- Job: a removable cover over a video transmitter on a rover's deck. It also closes the rear part of an opening in the instrument housing beside it.
- Datum: the housing wall's outer face, its rear edge and the deck; distances run forward, outward and up, in mm.
- Opening: from the deck to 56 up. The wall above it has M2.5 threads 67 up, at 14 and 72 forward.
- Transmitter: from 9 to 77 forward with its ears, 4 to 22 outward, 36 high.
- Deck: M2.5 threads 33 outward, at 12 and 74 forward.
- A domed tilt sensor, 36 in diameter, stands with its centre 50 forward and 51 outward. It must stay clear.
- No load beyond handling. Sun and blown dust; it comes off in the field with a hex key.
- Two a year.

It is a light box, open toward the wall and the deck, and 1 mm 5052-H32 sheet is stiff enough for that. Laser cutting and folding need no tooling at two a year.

The box is 86 mm long and 26 mm deep, which leaves 3 mm outside the transmitter. Its top lies 60 mm up, so it laps the wall above the opening by 4 mm. From there a tab turns up against the wall for the two upper screws.

The tilt sensor decides the lower fixing. Its dome comes within 33 mm of the wall, while a foot wide enough for the deck screws reaches 38 mm. One long foot would hit it, so there are two, 14 mm wide, near the ends.

The end walls are folded from the face, with open corners, so nothing needs welding. All four screws can be reached from outside.

The part in OpenSCAD (millimetres):

```openscad
/* Right pod. x runs aft, with the housing's rear edge at x = 198; y runs up from the deck. The last line mirrors the part, so that outward from the wall is -z. */

$fn = 96;

CLEAR_2_5 = 2.9;
SKIN = 1;  // covers
HOUSING_Y = [-68, 6];
COVER_FOOT = 12;
TAB_W = 14;
RIGHT_POD_X = [112, 198];
RIGHT_POD_TOP = 60;
RIGHT_POD_DEPTH = 26;
RIGHT_POD_FEET = [for (x = [124, 186]) [x, HOUSING_Y[1] + RIGHT_POD_DEPTH + 7]];
edge = 2 * SKIN + 0.01;
eps = 0.01;

function middle(span) = (span[0] + span[1]) / 2;
function size(span) = span[1] - span[0];

function arc(centre, r, start, end) =
    let (steps = $fn / 4)
    [for (i = [0:steps])
        let (a = start + (end - start) * i / steps)
        centre + r * [cos(a), sin(a)]];

// A square flange on a sheet's edge: it leaves toward x and stands height toward y, centred along z.
module flange(length, t, height) {
    bend = [0.01, 2 * t];
    linear_extrude(length, center = true)
        polygon(concat(
            [[-eps, 0]],
            arc(bend, 2 * t, -90, 0),
            [[2 * t + 0.01, height], [t + 0.01, height]],
            arc(bend, t, 0, -90),
            [[-eps, t]]
        ));
}

// The section of the lid and its foot: x outward from the wall, y up.
module lid(top, depth) {
    upper = [depth - 2 * SKIN, top - 2 * SKIN];
    lower = [2 * SKIN, top + SKIN];
    polygon(concat(
        [[depth, top - edge - eps]],
        arc(upper, 2 * SKIN, 0, 90),
        arc(lower, SKIN, 270, 180),
        [[SKIN, top + COVER_FOOT], [0, top + COVER_FOOT]],
        arc(lower, 2 * SKIN, 180, 270),
        arc(upper, SKIN, 90, 0),
        [[depth - SKIN, top - edge - eps]]
    ));
}

module screw_hole() {
    translate([0, 0, -eps])
        cylinder(d = CLEAR_2_5, h = SKIN + 2 * eps);
}

function pod_holes(span, top) = [for (x = [span[0] + 14, span[1] - 14]) [x, top + 7]];

// A side cover, before it is mirrored: x aft, y up, z outward from the housing's wall.
module pod(span, top, depth) {
    difference() {
        union() {
            translate([span[0] + edge, edge, depth - SKIN])
                cube([size(span) - 2 * edge, top - 2 * edge, SKIN]);
            translate([middle(span), 0, 0]) {
                for (side = [0, 1])
                    mirror([side, 0, 0])
                        translate([size(span) / 2 - edge, top / 2, depth])
                            rotate([-90, 0, 0])
                                flange(top - 2 * (edge + 0.2), SKIN, depth - 0.3);
                rotate([0, -90, 0])
                    linear_extrude(size(span) - 2 * (edge + 0.2), center = true)
                        lid(top, depth);
            }
        }
        for (p = pod_holes(span, top))
            translate(p)
                screw_hole();
    }
}

module cover() {
    inside = RIGHT_POD_DEPTH - SKIN;
    difference() {
        union() {
            pod(RIGHT_POD_X, RIGHT_POD_TOP, RIGHT_POD_DEPTH);
            for (p = RIGHT_POD_FEET)
                translate([p[0], edge, inside])
                    rotate([90, 0, -90])
                        flange(TAB_W, SKIN, COVER_FOOT + SKIN);
        }
        for (p = RIGHT_POD_FEET)
            translate([p[0], 0, p[1] - HOUSING_Y[1]])
                rotate([-90, 0, 0])
                    screw_hole();
    }
}

mirror([0, 0, 1]) cover();
```
